- Job: carries the rear corner of a forestry carrier's deck, and with it half of a tilting loader's pivot load, out from the frame.
- Datum: the outer face of the frame's spine rail, at its rear end.
- The deck sheet lies on top, 4 mm thick. Its folded skirt has its inner face 361 mm out from the datum, with a 4 mm bend inside the corner.
- A bumper tube, 42 mm across with a 6 mm wall, runs parallel along the rear. Its front touches the plane of the rail's end, and its axis is 17 mm below the deck's underside.
- A doubler behind the skirt begins 30 mm ahead of the rail's end.
- Load: 4 kN down, 345 mm out from the rail, shared with the bumper. The deck sheet takes the pivot's forward push.
- Outdoors, in mud and wet. 200 a year.

The load makes this a short cantilever: 4 kN × 345 mm is 1.4 kNm at the rail. I use S355 box section 30 wide, 50 high and 5 thick, sawn square.

The 30 mm width fills the space between bumper and doubler, so it can be welded to both. Height does the work in bending, so the 50 mm side stands upright. Welded along the bumper, the two tubes share the moment, and the stress at the rail is about 115 MPa.

The length is 357 mm. That ends it 4 mm short of the skirt's inner face, clear of the bend, so a square cut fits without a notch. The flat top gives the deck a seat to weld to.

The part in CadQuery (millimetres):

```python
"""Rear outrigger. Welded along the bumper: together they carry the loader's pivot to the rail."""

import cadquery as cq

OUTRIGGER_TUBE = dict(type="box", w=30, h=50, wall=5, r=7.5)
DECK_T = 4
DECK_OUT = 515
RAIL_Y = 130
RAIL_OUT = RAIL_Y + 20


def stock(kind, length):
    """A sawn length along x."""
    w, h, wall, r = kind["w"], kind["h"], kind["wall"], kind["r"]
    bore = (
        cq.Workplane("YZ")
        .rect(w - 2 * wall, h - 2 * wall)
        .extrude(length)
        .edges("|X")
        .fillet(r - wall)
    )
    return cq.Workplane("YZ").rect(w, h).extrude(length).edges("|X").fillet(r).cut(bore)


length = DECK_OUT - 2 * DECK_T - RAIL_OUT

result = stock(OUTRIGGER_TUBE, length)
```
